The rear half of a robot's right upper arm and shoulder needs a cover that moves with the arm. From the shoulder's centre, x points away from the body, y back and z up. One drive, 72 mm across, lies along y and ends at y 45, with cables behind it; a drum 88 mm across surrounds it to y 26. A second drive hangs upright below a deck at z -59, and ends in a ring 75 mm across at z -140. The arm's metal link has M3 threads facing back at y -27, x -14 and 14, z -52. As the arm moves from 20° inward to 120° outward, the body's bracket, 52 mm wide and between y -26 and 19, swings round the drum. Beside the arm, the body's own shoulder drive ends at x -48 in a ring 75 mm across, centred on the x axis; the collar round it is 90 mm across there and widens toward the body. The front cover meets this one at y 2. 50 a year.

The bracket's swing decides the shape. Between the drum's ends the shell is cut away from the inner side, over the top and round to the outside, 1.5 mm past the drum. Behind that a closed cheek, 94 mm across with a 20 mm rounding, covers the first drive; it reaches y 57 and leaves 10 mm behind the drive for cables.

The 20° inward takes a deeper cut on the inner side. If it ended at z -46, below the bracket's swing, the shell would meet the body's collar at 8°, so it goes down to z -72, 2.7 mm clear of the collar at 20°. Under the cheek it goes back to y 32, because at y 27.5 the wall would touch the ring of the body's drive. I ask two other designers to follow: the front cover has to be cut as deep and as far under its own cheek, and the collar has to end at x -58, because the deck's edge, 36 mm from the arm's middle, meets it at 17°. Until the front cover is cut, the arm stops at 8°.

Below the shoulder the shell becomes a half tube with about 2.5 mm of room round the lower ring.

The threads lie at the far side of the arm, so two long posts cross it. At z -52 they pass between drum and deck, 5 mm from one and 2.3 mm from the other. Their wells take a long driver from behind.

Cheek, tube and posts in one piece would need a complicated mould. At 50 a year I print it in PA12 with a 2 mm wall, and paint it.

The model, in build123d:

```python
"""Right back upper arm shell.

It is drawn for the left arm, with x away from the body, and mirrored at the end: in the result x points toward the body.
"""

import math
from bisect import bisect
from itertools import accumulate
from build123d import *

X = Vector(1, 0, 0)
Y = Vector(0, 1, 0)
CUT, KEEP = Mode.SUBTRACT, Mode.INTERSECT
FAR = 2000


def sin(degrees):
    return math.sin(math.radians(degrees))


def cos(degrees):
    return math.cos(math.radians(degrees))


WALL = 2
SEAM = 0.4
UPPER_ARM_ROWS = [(-141, 42, -41, 42, 2.1), (-110, 42, -43, 43, 2.2), (-80, 42, -43, 43, 2.4), (-50, 41, -45, 45, 2.8), (-12, 37, -47, 47, 3)]


def section(z, half, front, back, n):
    """A full oval at height z, as a front and a back curve."""
    mid, edges = (front + back) / 2, []
    for deep in (back - mid, front - mid):
        turns = [k * 180 / 400 for k in range(401)]
        fine = [Vector(half * math.copysign(abs(cos(t)) ** (2 / n), cos(t)), mid + deep * (abs(sin(t)) ** (2 / n) if 0 < t < 180 else 0), z) for t in turns]
        run = [0, *accumulate((b - a).length for a, b in zip(fine, fine[1:]))]
        spots = [(bisect(run, s := run[-1] * k / 12) - 1, s) for k in range(1, 12)]
        points = [fine[0], *(fine[i] + (fine[i + 1] - fine[i]) * ((s - run[i]) / (run[i + 1] - run[i])) for i, s in spots), fine[-1]]
        ways = [Vector(0, way * math.copysign(run[-1] / 12, deep), 0) for way in (1, -1)]
        edges.append(Edge.make_spline(points, ways, parameters=list(range(13)), scale=False))
    return Wire(edges)


def even(rows, count=20):
    """Rows at even steps, on curves that pass through the given ones and never overshoot them."""
    steps = [math.hypot(b[0] - a[0], max(abs(v - u) for u, v in zip(a[1:4], b[1:4]))) for a, b in zip(rows, rows[1:])]
    rates = [[(v - u) / h for u, v in zip(a, b)] for a, b, h in zip(rows, rows[1:], steps)]
    slopes = [rates[0], *([2 * p * q / (p + q) if p * q > 0 else 0 for p, q in zip(a, b)] for a, b in zip(rates, rates[1:])), rates[-1]]
    out = []
    for i in range(count):
        s, k = i * sum(steps) / (count - 1), 0
        while k < len(steps) - 1 and s > steps[k]:
            s, k = s - steps[k], k + 1
        t, h = s / steps[k], steps[k]
        out.append([(1 + 2 * t) * (1 - t) ** 2 * a + t * (1 - t) ** 2 * h * p + t * t * (3 - 2 * t) * b + t * t * (t - 1) * h * q
                    for a, b, p, q in zip(rows[k], rows[k + 1], slopes[k], slopes[k + 1])])
    return out


def skin(rows):
    return Solid.make_loft([section(*row) for row in even(rows)])


def room(rows, wall=WALL, shut=()):
    """The hollow inside skin(rows). It runs out past each end, unless that end ("bottom", "top") is shut."""
    rows, inner = even(rows), []
    for k, row in enumerate(rows):
        a, b = rows[max(k - 1, 0)], rows[min(k + 1, len(rows) - 1)]
        leans = [math.atan2(way * (b[i] - a[i]), b[0] - a[0]) for i, way in ((1, 1), (2, -1), (3, 1))]
        rise = wall * math.sin(max(leans, key=abs))
        half, front, back = ((wall - rise * math.sin(lean)) / math.cos(lean) for lean in leans)
        inner.append([row[0] + rise, row[1] - half, row[2] + front, row[3] - back, row[4]])
    inner[0][0] = rows[0][0] + (wall if "bottom" in shut else -0.2)
    inner[-1][0] = rows[-1][0] - (wall if "top" in shut else -0.2)
    return Solid.make_loft([section(*row) for row in inner])


def seat(origin, out, toward=None):
    """A place on a face: its z points out of the face, and its -y toward the way named, if there is one."""
    return Location(Plane(origin, z_dir=out) if toward is None else Plane(origin, x_dir=Vector(out).cross(Vector(toward)), z_dir=out))


def lifted(places, height):
    return [place * Pos(0, 0, height) for place in places]


def outline(*corners):
    """A polygon through corners (u, v), or (u, v, radius) where it is rounded."""
    face = Face(Wire.make_polygon([(*corner[:2], 0) for corner in corners]))
    for u, v, *radius in corners:
        if radius and radius[0]:
            face = face.fillet_2d(radius[0], [face.vertices().sort_by_distance((u, v, 0))[0]])
    return face


def oblong(u0, u1, v0, v1, radius=0):
    return outline((u0, v0, radius), (u1, v0, radius), (u1, v1, radius), (u0, v1, radius))


def across(axis, at, sketch):
    """A sketch in (y, z), (x, z) or (x, y), laid across that axis."""
    return Pos(axis * at) * ((Plane.YZ if axis.X else Plane.XZ if axis.Y else Plane.XY) * sketch)


def prism(axis, start, end, sketch):
    return Solid.extrude(across(axis, start, sketch), axis * (end - start))


def along(axis, start, end, sketch, mode=Mode.ADD):
    """Extrudes one sketch, or several, along an axis."""
    extrude([across(axis, start, face) for face in (sketch if isinstance(sketch, list) else [sketch])], amount=end - start, dir=axis, mode=mode)


def lathe(profile, place=Location()):
    """A round body from corners (radius, z) or (radius, z, rounding)."""
    return place * Solid.revolve(Plane.XZ * outline(*profile), 360, Axis.Z)


def barrel(place, radius, half, edge):
    return lathe([(0, -half), (radius, -half, edge), (radius, half, edge), (0, half)], place)


CLEAR = {2: 2.4, 2.5: 2.9, 3: 3.4, 4: 4.5, 5: 5.5, 6: 6.6}
POST_D, POST_WELL, POST_FLOOR, POST_REACH = 9.4, 6.4, 2, 110  # M3 screw posts of the shells


def hollow(outside, inside, posts=(), ribs=()):
    """A shell: the outer bodies less their rooms, with its ribs, and with a screw post from each place on the frame out to the skin."""
    add(outside)
    cavity = inside[0].fuse(*inside[1:]) if inside[1:] else inside[0]
    solid = [*ribs, *(post * Solid.make_cylinder(POST_D / 2, POST_REACH) for post in posts)]
    add(cavity.cut(*solid) if solid else cavity, mode=CUT)
    well = [(0, -1), (CLEAR[3] / 2, -1), (CLEAR[3] / 2, POST_FLOOR), (POST_WELL / 2, POST_FLOOR), (POST_WELL / 2, POST_REACH), (0, POST_REACH)]
    if posts:
        add([lathe(well, post) for post in posts], mode=CUT)


EVERYWHERE = oblong(-FAR, FAR, -FAR, FAR)


def keep_side(axis, at, way, posts=()):
    """Keeps what lies on one side of a seam, and the screw posts that reach across it."""
    side = prism(axis, at + way * SEAM / 2, way * FAR, EVERYWHERE)
    add(side.fuse(*(post * Solid.make_cylinder(POST_D / 2 + 0.3, POST_REACH) for post in lifted(posts, -0.1))) if posts else side, mode=KEEP)


THICK_CHEEK = 9
SHOULDER_R, SHOULDER_HALF, SHOULDER_EDGE = 47, 57, 20
DRUM_HALF = 26
UPPER_ARM_POSTS = {-1: [seat((x, -27 - THICK_CHEEK, -33), -Y) for x in (-12, 12)], 1: [seat((x, -27, -52), Y) for x in (-14, 14)]}


def make_upper_arm_shell(way):
    """Front (-1) or back (1) half, with its cheek of the shoulder."""
    axis = seat((0, 0, 0), Y, X)
    with BuildPart() as shell:
        hollow([skin(UPPER_ARM_ROWS), barrel(axis, SHOULDER_R, SHOULDER_HALF, SHOULDER_EDGE)],
               [room(UPPER_ARM_ROWS), barrel(axis, SHOULDER_R - WALL, SHOULDER_HALF - WALL, SHOULDER_EDGE - WALL)], UPPER_ARM_POSTS[way])
        along(Y, -DRUM_HALF - 1.5, DRUM_HALF + 1.5, outline((0, 0), (60, -6), (60, 60), (-60, 60), (-60, -46), (-30, -46)), CUT)
        along(Y, -32, 32, outline((-60, -15), (-60, -72), (-28, -72), (-28, -39)), CUT)  # under the cheek, for the body's collar at 20 degrees inward
        keep_side(Y, 2, way, UPPER_ARM_POSTS[way])
    return shell.part


shape = make_upper_arm_shell(1)

with BuildPart() as other:
    add(shape)
    mirror(about=Plane.YZ, mode=Mode.REPLACE)

result = other.part
```
